- Closes the round opening under a robot's cast base, where cables pass inside, and comes off for service before the robot is set on its stand.
- The opening is 292 mm wide. Round it lies a machined recess, 330 mm in diameter and 3 mm deep.
- The recess has six M5 threads, 10 mm deep, evenly spaced on a 312 mm circle.
- Under the base's rim there are 25 mm of free height to the stand.
- No load but its own weight. Splash water and disinfectant reach it.
- Yearly need: 400.

Nothing presses on this cover, so a flat disc of steel DC01 is enough. It is laser-cut, which needs no tool at 400 a year, and powder-coated against splashes. The coat does not seal the joint: laid dry on the recess with its screws 156 mm apart, the disc would let water creep in to the cables. So it is bedded in an unbroken bead of neutral silicone flange sealant, which cures against the coat too, on the 7 mm between the opening and the screw holes. The bead is laid anew each time the cover has been off.

The disc is 328 mm across and leaves 1 mm all round in the recess, enough for the coat and the casting's tolerance. It overlaps the opening by 18 mm. The six 5.5 mm holes on the 312 mm circle keep 5 mm of metal to the rim. In the recess no blade gets under the bedded disc, so two M5 threads on the same circle, tapped before coating and masked from it, let two of its own screws press it off. Their bare steel is filled with the same sealant against rust, and a screw turns in through it.

At 2 mm thick it lies 1 mm inside the 3 mm recess, so its edge is protected when the base is set down. It weighs 1.3 kg, which one hand can hold while the first screw goes in. The screw heads project by less than 2 mm into the free height.

CAD program (CadQuery, mm):

```python
"""Bottom plate."""

import cadquery as cq

CLEAR = {3: 3.4, 4: 4.5, 5: 5.5, 6: 6.6, 8: 9, 10: 11, 12: 13.5, 16: 17.5}
outside, thick, circle, count, screw = 328, 2, 312, 6, 5  # bedded in silicone flange sealant, inside its screws

plate = (
    cq.Workplane("XY")
    .circle(outside / 2)
    .polarArray(circle / 2, 30, 360, count)
    .circle(CLEAR[screw] / 2)
    .extrude(thick)
)

# Two of the disc's own screws, turned into these threads, press it off its sealant
jacking = (
    cq.Workplane("XY", origin=(0, 0, -1))
    .polarArray(circle / 2, 0, 360, 2)
    .circle(screw / 2)
    .extrude(thick + 2)
)

result = plate.cut(jacking)
```
